This is the top half of a folding mini quadcopter's body. Datum: craft centre, z from the ground, nose toward -y, mm.
- Arms fold about vertical axes: at (±23.3, -28) 113° rearward from 30° ahead of abeam, at (±21.4, 27.7) 120° forward from 31° behind it. Roots: up to 7.2 across, bore 3.5, z 15.8 to 20.6; beams 6.8 wide, wires below z 18.
- An arm may be pushed past open with 8 N, 21 from its axis.
- Lower shell: joins at z 15.7 (z 11 from y -16 to 17); 1.4 screws rise on the arm axes.
- Flight board: top at z 18.7, screws at (0, -17.4) and (0, 25.4).
- Two flat springs: 2.0 wide eyes at (±12.4, ±17.5), z 18.8 to 20.8. Their teeth hold the arm roots and reach z 21.2; an arm pushes them up as it is fitted from below.
- Turret: foot 20.2 x 21.4, centred at y -3.7, z 27.9; its board at z 33 has screws at (-4.6, -8.3) and (4.6, 0.9). Its lead comes down through the deck with a plug 9 x 2.8.
- Nose: screws at (±16, -33.2), lugs topping out at z 21.3.
- Power switch: top at (0, 16, 23.7), 1 N, pressed from outside.
- Tail lens: 19 x 4, centred at z 21.2.
- Battery drawer: slides in from the tail at x 0; its key, a rib 1 wide along the lid, reaches z 16.4.
- 200,000 a year.

One piece has to locate arms, springs, board, turret and nose, so I mould it in ABS with walls of mostly 1 mm. At 200,000 a year the tool pays. The arm slots open downward and come straight off the core; only the tail window needs a slide.

Each arm turns on a 3.3 mm post with a 1.2 mm pilot hole, so the screw that closes the body also secures the hinge. An 8 N push past open puts 8 x 21 / 4 = 42 N on the slot's edge. A block inside the shoulder backs that edge and ties it to the post. It stops at z 18.2, which leaves a way for wires below.

Pegs of 1.8 mm carry the springs, and two hanging posts take the board.

The power button is a tab of the deck, cut free by a 0.7 mm slit. Its neck and the deck round its root are thinned to 0.7 mm to share the bending. A plunger under it stops 0.1 mm above the switch.

The model, in build123d:

```python
"""Upper shell."""

from functools import cache
from math import copysign, cos, radians, sin, sqrt, tan
from build123d import *

WALL, CASE_WALL = 1, 1.2  # of upper shell and nose; of belly, arms, turret, camera and battery
DRAFT, RIB_DRAFT = 1, 0.6
PLAY = 0.1
FAR = 70  # beyond the craft
SCREW_L = 6
PILOT_D, CLEAR_D, WELL_D = 1.2, 1.6, 3.2
WELL_BOSS_D, TIP_ROOM = WELL_D + 2 * WALL, 0.6
BELLY_Z, SEAM_Z, SHELF_Z, CREASE_Z, RIDGE_Z = 4.3, 11, 15.7, 23.4, 29.6
FLOOR_Z = BELLY_Z + CASE_WALL
WAIST = 15.8
SIDE_PLAN = ((19.9, -42, 0), (19.7, -33.5, 12), (WAIST, -18, 30), (WAIST, 34.2, 5.5)), 37.3
DECK_PLAN = ((9.5, -42, 0), (10, -31, 12), (12.3, -15, 40), (9.3, 32.6, 4.5)), 33.9
CROWN = ((-43, 26.8), (-34, 28.4), (-20, 29.1), (0, 28.7), (21, 27.2), (39, 25.2))  # (y, z) along the deck
CROWN_R = 110
SKIRT_FRONT, SKIRT_REAR = -16, 17  # between these the upper shell reaches down to the seam
NOSE_SEAM_Y, NOSE_SEAM_X, NOSE_SEAM_SWEEP = -34.3, 9, 22
HOOD_Z, HOOD_SLOPE = 20.6, 22  # below this line the nose runs back to the chin
FRONT_HINGE = (23.3, -28, -30, 113)
REAR_HINGE = (21.4, 27.7, 31, -120)
EAR_R = 6.05
EAR_LENGTH = 13
EAR_TOP = 23.9
EAR_EDGE_R = 0.5
SLOT_TOP, SLOT_REACH = 20.8, 11
SCOOP_W, SCOOP_END, SCOOP_STEP, SCOOP_DEPTH, SCOOP_FIN = 7, -0.4, 0.5, 1.6, 0.9
POST_D, POST_SHOULDER_D, POST_SOCKET = 3.3, 4.6, 0.5
ARM_W = 6.8
ROOT_R = 3.6
ROOT_Z = 18
STOP_ANGLES, STOP_GAP, STOP_Z = (5, 80), 0.3, ROOT_Z + 2 * PLAY  # a block behind each open arm's stop: degrees from the arm, gap round its root, underside
STOP_CORE_R, STOP_CORE_D = 3.1, 1.3  # cores the block out under the shoulder's top
SPRING_T = 2
SPRING_PEG_X = 12.4
SPRING_PEG_Y = 17.5
SPRING_PEG_D = 1.8
SPRING_PEGS = ((SPRING_PEG_X, -SPRING_PEG_Y), (SPRING_PEG_X, SPRING_PEG_Y))
TOOTH_BACKING_Z = EAR_TOP - SCOOP_DEPTH - WALL  # a tooth bears on the shoulder here while the arm's root cams it aside
LAMP_X = 14.6
LAMP_Z = 23.4
SWELL = ((LAMP_X, -39.5, LAMP_Z, 5.04), (14.4, -35, 23.1, 4.9), (13.4, -29, 22.8, 3.3))  # (x, y, z, r) behind each barrel
NOSE_SCREW_X, NOSE_SCREW_Y, NOSE_SCREW_Z = 16, -33.2, 25.2
LUG_TOP = 21.3
LENS_W, LENS_H, LENS_Z, LENS_T, LENS_LAP = 19, 4, 21.2, 1.8, 0.7
BUTTON_Y, BUTTON_R, BUTTON_NECK, BUTTON_ROOT_Y, BUTTON_SLIT = 17.2, 3, 3.2, 21.8, 0.7
BUTTON_RING_R, BUTTON_RING_W, BUTTON_RING_DEPTH, BUTTON_RING_GAP = 1.9, 0.5, 0.12, 1.6
PLUNGER_Y, PLUNGER_D, PLUNGER_GAP = 16, 1.6, 0.1
BUTTON_HINGE_T, BUTTON_HINGE_W, BUTTON_HINGE_Y = 0.7, 8, (19.2, 23.4)  # the neck and the deck round its root are thinned to share the bending
TURRET_Y, TURRET_Z, TURRET_TOP = -3.7, 27.9, 38.4
TURRET_FOOT = (20.2, 21.4, 9.4)
TURRET_SCREWS = ((-4.6, -4.6), (4.6, 4.6))
TURRET_BOARD_Z = 33
LEAD_SLOT_AT, LEAD_SLOT = (-2.6, 3.5), (3.3, 9.5, 0.5)  # passes the turret's plug
PACK_REAR = 37.6
PACK_H = 9.9
PACK_Z = FLOOR_Z + PLAY
PACK_PLAY = 0.2
PACK_TOP = PACK_Z + PACK_H
KEY_W, KEY_H = 1, 0.9  # a rib on the lid: upside down, the drawer doesn't enter
BOARD_T = 0.8
FLIGHT_Z = 17.9
FLIGHT_TOP = FLIGHT_Z + BOARD_T
FLIGHT_SCREWS, FLIGHT_POST_D = ((0, -17.4), (0, 25.4)), 3.3
SPRING_Z = FLIGHT_TOP + PLAY + SPRING_T / 2  # the board's edges keep the detent springs on their pegs
SWITCH_H = 5


def lean(height, angle=DRAFT):
    return abs(height) * tan(radians(angle))


def polar(r, angle):
    return r * cos(radians(angle)), r * sin(radians(angle))


def level(z):
    return Plane.XY.offset(z)


def front(y):
    """The plane at y, seen from the nose."""
    return Plane.XZ.offset(-y)


def drafted(sketch, z0, z1, angle=DRAFT):
    """The sketch at z0, drawn to z1 and narrowing by the draft."""
    with BuildPart() as solid:
        extrude(sketch, amount=abs(z1 - z0), taper=angle)
        if solid.part.center().Z * (z1 - z0) < 0:
            mirror(about=Plane.XY, mode=Mode.REPLACE)
    return Pos(0, 0, z0) * solid.part


def boss(at, d, z0, z1, angle=DRAFT):
    """A round boss or core pin, d across at z0."""
    base = Plane((*at, z0), z_dir=(0, 0, 1 if z1 > z0 else -1))
    if not angle:
        return Solid.make_cylinder(d / 2, abs(z1 - z0), base)
    return Solid.make_cone(d / 2, d / 2 - lean(z1 - z0, angle), abs(z1 - z0), base)


def pilot(at, z0, z1):
    """The cored hole that a screw cuts its thread in."""
    return boss(at, PILOT_D, z0, z1, RIB_DRAFT)


def rib(x0, x1, y0, y1, z0, z1, angle=RIB_DRAFT):
    """A rib or steel blade that has these sides at its tip z1 and thickens toward z0."""
    grow = 2 * lean(z1 - z0, angle)
    with BuildSketch() as root:
        with Locations(((x0 + x1) / 2, (y0 + y1) / 2)):
            Rectangle(abs(x1 - x0) + grow, abs(y1 - y0) + grow)
    return drafted(root.sketch, z0, z1, angle)


def both(*shapes):
    """The shapes and their mirror images on the right side."""
    return [*shapes, *(shape.mirror(Plane.YZ) for shape in shapes)]


def rounded(size, inset=0.0, at=(0, 0)):
    with BuildSketch() as section:
        with Locations(at):
            RectangleRounded(size[0] - 2 * inset, size[1] - 2 * inset, size[2] - inset)
    return section.sketch


def sector(r0, r1, start, end):
    with BuildSketch() as ring:
        with BuildLine():
            inner = CenterArc((0, 0), r0, start, end - start)
            outer = CenterArc((0, 0), r1, start, end - start)
            Line(inner @ 0, outer @ 0)
            Line(inner @ 1, outer @ 1)
        make_face()
    return ring.sketch


def outline(plan, inset=0.0):
    """A plan of the fuselage: straight flanks, rounded corners and a bowed tail."""
    half, tail = plan
    left = [(x, y) for x, y, _ in half]
    right = [(-x, y) for x, y in left]
    with BuildSketch() as shape:
        with BuildLine():
            Polyline(*right[::-1], *left)
            ThreePointArc(left[-1], (0, tail), right[-1])
        make_face()
        for _, y, radius in half:
            if radius:
                fillet(shape.vertices().filter_by_position(Axis.Y, y - 0.01, y + 0.01), radius)
        if inset:
            offset(amount=-inset, kind=Kind.INTERSECTION)
    return shape.sketch


@cache
def crown(inset=0.0):
    """All that lies under the crowned deck."""
    half = 22
    drop = CROWN_R - sqrt(CROWN_R**2 - half**2)
    with BuildPart() as solid:
        for y, z in CROWN:
            with BuildSketch(front(y)):
                with BuildLine():
                    top = ThreePointArc((half, z - inset - drop), (0, z - inset), (-half, z - inset - drop))
                    Polyline(top @ 1, (-half, 0), (half, 0), top @ 0)
                make_face()
        loft()
    return solid.part


@cache
def hull(inset=0.0):
    """The upper fuselage: flanks, chamfer and deck."""
    sink = 0.55 * inset
    sections = ((SIDE_PLAN, inset - lean(CREASE_Z - BELLY_Z), BELLY_Z), (SIDE_PLAN, inset, CREASE_Z - sink), (DECK_PLAN, inset, RIDGE_Z - sink))
    with BuildPart() as solid:
        loft([Pos(0, 0, z) * outline(plan, step) for plan, step, z in sections], ruled=True)
        add(crown(inset), mode=Mode.INTERSECT)
    return solid.part


@cache
def below_seam():
    """All that lies under the stepped seam between the two shells."""
    slant = lean(SHELF_Z - SEAM_Z, 8)
    with BuildPart() as solid:
        with BuildSketch(Plane.YZ):
            Polygon((-FAR, -FAR), (FAR, -FAR), (FAR, SHELF_Z), (SKIRT_REAR, SHELF_Z), (SKIRT_REAR - slant, SEAM_Z),
                    (SKIRT_FRONT + slant, SEAM_Z), (SKIRT_FRONT, SHELF_Z), (-FAR, SHELF_Z), align=None)
        extrude(amount=FAR, both=True)
    return solid.part


def under_hood(ahead=0.0):
    """The room under the upper shell's two hoods, where the lamp barrels run back to the chin."""
    y, z, reach = NOSE_SEAM_Y - ahead, HOOD_Z - ahead, 14
    with BuildPart() as solid:
        with BuildSketch(Plane.YZ):
            Polygon((y + lean(z), 0), (y, z), (y - reach, z + lean(reach, HOOD_SLOPE)), (y - reach, 0), align=None)
        extrude(amount=FAR, both=True)
    return solid.part


@cache
def behind_nose(ahead=0.0):
    """All that lies behind the swept seam of the nose, moved ahead by so much."""
    y, wide = NOSE_SEAM_Y - ahead, 36
    swept = y - lean(wide - NOSE_SEAM_X, NOSE_SEAM_SWEEP)
    with BuildSketch() as plan:
        Polygon((-wide, swept), (-NOSE_SEAM_X, y), (NOSE_SEAM_X, y), (wide, swept), (wide, FAR), (-wide, FAR), align=None)
        fillet(plan.vertices().filter_by_position(Axis.Y, y - 0.01, y + 0.01), 5)
    with BuildPart() as solid:
        add(Pos(0, -lean(RIDGE_Z - SEAM_Z)) * drafted(plan.sketch, SEAM_Z, TURRET_TOP))
        add(under_hood(ahead), mode=Mode.SUBTRACT)
    return solid.part


def on_hinge(hinge):
    """The frame of an open arm: x runs out along it."""
    return Location((hinge[0], hinge[1], 0), (0, 0, hinge[2]))


def ear_plan(inset=0.0):
    with BuildSketch() as plan:
        with Locations((-EAR_LENGTH / 2, 0)):
            SlotCenterToCenter(EAR_LENGTH, 2 * (EAR_R - inset))
    return plan.sketch


def arm_slot(hinge):
    """What the arm sweeps in its shoulder; the two ends are its stops."""
    swing = hinge[3]
    side = ARM_W / 2 * (1 if swing > 0 else -1) + lean(PLAY)
    folded = [Vector(x, side).rotate(Axis.Z, swing) for x in (SLOT_REACH, 0)]
    with BuildSketch() as fan:
        with BuildLine():
            Polyline((0, -side), (SLOT_REACH, -side), polar(SLOT_REACH + 5, swing / 2), *folded, close=True)
        make_face()
    return on_hinge(hinge) * drafted(fan.sketch, SHELF_Z, SLOT_TOP)


def upper_ear(scooped):
    with BuildPart() as ear:
        add(drafted(ear_plan(), SHELF_Z, EAR_TOP))
        fillet(ear.faces().sort_by(Axis.Z)[-1].edges(), EAR_EDGE_R)
        if scooped:
            with BuildPart(mode=Mode.SUBTRACT):
                add(drafted(rounded((EAR_LENGTH, SCOOP_W, 2.4), at=(SCOOP_END - EAR_LENGTH / 2, 0)), EAR_TOP, EAR_TOP - SCOOP_STEP, 10))
            groove = (SCOOP_W - 2 * SCOOP_FIN) / 3 - 0.1
            start, end = SCOOP_END - 1.6, SCOOP_END - 7
            for y in (-groove - SCOOP_FIN, 0, groove + SCOOP_FIN):  # three ramps between two fins
                with BuildSketch(front(y)):
                    Polygon((start, EAR_TOP), (-EAR_LENGTH, EAR_TOP), (-EAR_LENGTH, EAR_TOP - SCOOP_DEPTH),
                            (end, EAR_TOP - SCOOP_DEPTH), (start, EAR_TOP - SCOOP_STEP), align=None)
                extrude(amount=groove / 2, both=True, mode=Mode.SUBTRACT)
    return ear.part


def pivot_post(hinge, roof):
    """The post that an arm turns on."""
    tip = SHELF_Z - POST_SOCKET
    with BuildPart() as post:
        add(boss(hinge[:2], POST_SHOULDER_D, roof + WALL / 2, SLOT_TOP))
        add(boss(hinge[:2], POST_D, SLOT_TOP, tip, RIB_DRAFT))
        chamfer(post.faces().sort_by(Axis.Z)[0].edges(), 0.15)
        add(pilot(hinge[:2], tip, roof), mode=Mode.SUBTRACT)
    return post.part


def stop_block(hinge):
    """Backs the wall that the open arm bears on, and ties it to the post; the motor's leads pass under it."""
    start, end = sorted(-copysign(angle, hinge[3]) for angle in STOP_ANGLES)
    with BuildPart() as block:
        add(drafted(sector(POST_D / 2, EAR_R, start, end), EAR_TOP, STOP_Z))
        add(boss((0, 0), 2 * (ROOT_R + STOP_GAP), STOP_Z, SLOT_TOP), mode=Mode.SUBTRACT)
        add(boss(polar(STOP_CORE_R, (start + end) / 2), STOP_CORE_D, SLOT_TOP, EAR_TOP), mode=Mode.SUBTRACT)
    return on_hinge(hinge) * block.part


def keyhole(grow):
    with BuildSketch() as tab:
        with Locations((0, BUTTON_Y)):
            Circle(BUTTON_R + grow)
            Rectangle(BUTTON_NECK + 2 * grow, BUTTON_ROOT_Y - BUTTON_Y, align=(Align.CENTER, Align.MIN))
        fillet(tab.vertices().filter_by_position(Axis.Y, BUTTON_Y + 1, BUTTON_ROOT_Y - 0.5), 1.4 - grow)
    return tab.sketch


def tooth_place(hinge):
    """The frame of a detent tooth: x runs out from the hinge through it."""
    return on_hinge(hinge) * Rot(0, 0, 180 + hinge[3] / 2)


def key_notch():
    """The way for the battery's key through the tail wall."""
    half = KEY_W / 2 + PACK_PLAY + PLAY
    return rib(-half, half, PACK_REAR - 3, PACK_REAR + 1, SHELF_Z - 1, PACK_TOP + KEY_H + PACK_PLAY)


def on_turret(at):
    return at[0], at[1] + TURRET_Y


def lens_window(inset=0.0):
    """The window for the tail lens, drawn from behind."""
    with BuildPart() as window:
        with BuildSketch(Plane((0, SIDE_PLAN[1] + LENS_T + 1, LENS_Z), x_dir=(1, 0, 0), z_dir=(0, -1, 0))):
            add(rounded((LENS_W, LENS_H, 1.3), LENS_LAP + inset))
        extrude(amount=LENS_T + 4, taper=DRAFT)
    return window.part


def nose_screw_well():
    return boss((NOSE_SCREW_X, NOSE_SCREW_Y), WELL_D + 0.2, RIDGE_Z, NOSE_SCREW_Z)


roofs = ((FRONT_HINGE, EAR_TOP - WALL), (REAR_HINGE, TOOTH_BACKING_Z))
seat = on_turret((0, 0))
with BuildPart() as swell:  # carries the line of a lamp barrel back into the chamfer
    for x, y, z, r in SWELL:
        with BuildSketch(front(y)):
            with Locations((x, z)):
                Circle(r)
    loft()
with BuildPart() as room:
    add(hull(WALL))
    add(both(*(on_hinge(hinge) * drafted(ear_plan(WALL), SHELF_Z - 1, roof) for hinge, roof in roofs)))
    add(both(stop_block(FRONT_HINGE), stop_block(REAR_HINGE)), mode=Mode.SUBTRACT)
    add(drafted(rounded(TURRET_FOOT, -WALL, seat), RIDGE_Z, TURRET_Z - WALL), mode=Mode.SUBTRACT)
    # bosses for the nose screws, tied into the flanks
    with BuildSketch(mode=Mode.PRIVATE) as tied:
        with Locations((NOSE_SCREW_X + 2, NOSE_SCREW_Y)):
            SlotCenterToCenter(4, WELL_BOSS_D + 0.4)
    add(both(drafted(tied.sketch, RIDGE_Z, LUG_TOP)), mode=Mode.SUBTRACT)
    # posts for the flight board, pegs and backing ribs for the detent springs, and the button's plunger and thin hinge
    add([boss(at, FLIGHT_POST_D + 0.2, RIDGE_Z, FLIGHT_TOP, RIB_DRAFT) for at in FLIGHT_SCREWS], mode=Mode.SUBTRACT)
    with BuildSketch(mode=Mode.PRIVATE) as shoulders:
        with Locations(*[((x + WAIST - WALL) / 2, y) for x, y in SPRING_PEGS]):
            SlotCenterToCenter(WAIST - WALL - SPRING_PEG_X, SPRING_PEG_D + 0.8)
    shoulder_z = SPRING_Z + SPRING_T / 2 + PLAY
    add(both(*(drafted(face, RIDGE_Z, shoulder_z) for face in shoulders.sketch.faces())), mode=Mode.SUBTRACT)
    add(both(*(boss(at, SPRING_PEG_D, shoulder_z, FLIGHT_TOP) for at in SPRING_PEGS)), mode=Mode.SUBTRACT)
    add(both(tooth_place(FRONT_HINGE) * rib(0, EAR_R + WALL / 2, -WALL / 2, WALL / 2, EAR_TOP, TOOTH_BACKING_Z)), mode=Mode.SUBTRACT)
    add(boss((0, PLUNGER_Y), PLUNGER_D, RIDGE_Z, FLIGHT_TOP + SWITCH_H + PLUNGER_GAP), mode=Mode.SUBTRACT)
    add(rib(-BUTTON_HINGE_W / 2, BUTTON_HINGE_W / 2, *BUTTON_HINGE_Y, CREASE_Z, RIDGE_Z, 0) & crown(BUTTON_HINGE_T))
with BuildPart() as shell:
    add(hull())
    add(both(swell.part, on_hinge(FRONT_HINGE) * upper_ear(False), on_hinge(REAR_HINGE) * upper_ear(True)))
    add(room.part, mode=Mode.SUBTRACT)
    add(both(arm_slot(FRONT_HINGE), arm_slot(REAR_HINGE)), mode=Mode.SUBTRACT)
    add(below_seam(), mode=Mode.SUBTRACT)
    add(behind_nose(), mode=Mode.INTERSECT)
    add(both(*(pivot_post(hinge, roof) for hinge, roof in roofs)))
    # the turret's seat, its two hollow posts and the slot for its lead
    add(drafted(rounded(TURRET_FOOT, -PLAY - lean(2), seat), TURRET_Z + 2, TURRET_Z), mode=Mode.SUBTRACT)
    for at in map(on_turret, TURRET_SCREWS):
        add(boss(at, WELL_BOSS_D + 0.1, TURRET_Z, TURRET_BOARD_Z))
        add(boss(at, WELL_D + 0.1, TURRET_Z - WALL, TURRET_BOARD_Z - WALL), mode=Mode.SUBTRACT)
        add(boss(at, CLEAR_D, TURRET_Z, TURRET_BOARD_Z, 0), mode=Mode.SUBTRACT)
    add(drafted(rounded(LEAD_SLOT, at=on_turret(LEAD_SLOT_AT)), TURRET_Z - WALL, TURRET_Z, 0), mode=Mode.SUBTRACT)
    # the power button is a tab of the deck
    with BuildSketch(level(CREASE_Z + 1)):
        add(keyhole(BUTTON_SLIT))
        add(keyhole(0), mode=Mode.SUBTRACT)
        with Locations(*[(side * (BUTTON_NECK + BUTTON_SLIT) / 2, BUTTON_ROOT_Y) for side in (1, -1)]):
            Circle(BUTTON_SLIT / 2)
    extrude(amount=RIDGE_Z - CREASE_Z, mode=Mode.SUBTRACT)
    with BuildPart(mode=Mode.SUBTRACT):
        with BuildSketch(level(CREASE_Z)):
            with Locations((0, BUTTON_Y)):
                Circle(BUTTON_RING_R)
                Circle(BUTTON_RING_R - BUTTON_RING_W, mode=Mode.SUBTRACT)
                Rectangle(BUTTON_RING_GAP, BUTTON_R, align=(Align.CENTER, Align.MAX), mode=Mode.SUBTRACT)
                Rectangle(BUTTON_RING_W, BUTTON_RING_R + BUTTON_RING_W, align=(Align.CENTER, Align.MAX))
        extrude(amount=RIDGE_Z - CREASE_Z)
        add(crown(BUTTON_RING_DEPTH), mode=Mode.SUBTRACT)
    add(both(nose_screw_well(), boss((NOSE_SCREW_X, NOSE_SCREW_Y), CLEAR_D + 0.1, NOSE_SCREW_Z, LUG_TOP)), mode=Mode.SUBTRACT)
    add([pilot(at, FLIGHT_TOP, FLIGHT_Z + SCREW_L + TIP_ROOM) for at in FLIGHT_SCREWS], mode=Mode.SUBTRACT)
    add([lens_window(), key_notch()], mode=Mode.SUBTRACT)

result = shell.part
```
